A mower's cutting deck is raised by levers on a cross tube, and this axle carries the tube. The axle stands still while the tube rocks 20 degrees either way on plastic bushes of 20 mm bore, one at each end.

Measured from the machine's centre line, the bushes lie between 352.5 and 369 mm. The chassis plates lie between 370 and 375 mm and have 20.3 mm holes. Outside each come a nominal 1 mm shim ring, 28 mm across, a 3 mm washer and an M10 x 20 screw. The frame is welded, so its width varies, and the axle must go in from one side after painting. If the deck jams, each end takes up to 6.1 kN. There are two per machine, 800 a year.

Plastic bushes want a hard, smooth journal, so this is 20 mm ground shafting, tapped M10 at both ends. A plain bar with no shoulder can be pushed right through both plates and the tube.

Its length is 751.6 mm. The outsides of the nominal shims are 752 mm apart, which leaves 0.2 mm at each end for the screws to close; other shims suit a wider or narrower frame. The clamped ends keep the axle from turning in its holes.

Each bush sits beside its chassis plate, so the lever is only about 12 mm: 6,100 × 12 = 73 N m. The thread reaches under the bush, and a 20 mm bar with a 10 mm bore has a section modulus of 736 mm³, which gives 99 MPa. The thread is 22 mm deep, and the screw uses just under 17. Chamfers of 0.8 mm lead the bar into the bushes.

The part in CadQuery (millimetres):

```python
"""Lift axle."""

from math import radians, tan
import cadquery as cq

SIDES = (-1, 1)  # left, right
BODY_Y = 375
SHIM_T = 1


def tapped(d, pitch, face_z, way, depth, drilled):
    """A blind tapped hole on the axis, with the drill's point."""
    core = round(d - pitch + 0.01, 1) / 2
    profile = [(0, 0), (d / 2, 0), (d / 2, depth), (core, depth), (core, drilled), (0, drilled + core * tan(radians(20)))]
    return (
        cq.Workplane("XZ")
        .polyline([(r, face_z + way * z) for r, z in profile])
        .close()
        .revolve(360, (0, 0), (0, 1))
    )


AXLE_TAP, AXLE_DRILL, AXLE_PLAY = 22, 27, 0.2
LIFT_BUSH = (20, 23, 16.5, 30, 1.5)
LIFT_AXLE_END = BODY_Y + SHIM_T - AXLE_PLAY  # it goes in through the chassis sides, and is shimmed to their width


def make_lift_axle():
    shaft = (
        cq.Workplane("XY")
        .circle(LIFT_BUSH[0] / 2)
        .extrude(LIFT_AXLE_END, both=True)
        .faces("<Z or >Z")
        .edges()
        .chamfer(0.8)
    )
    for s in SIDES:
        shaft = shaft.cut(tapped(10, 1.5, s * LIFT_AXLE_END, -s, AXLE_TAP, AXLE_DRILL))
    return shaft


result = make_lift_axle()
```
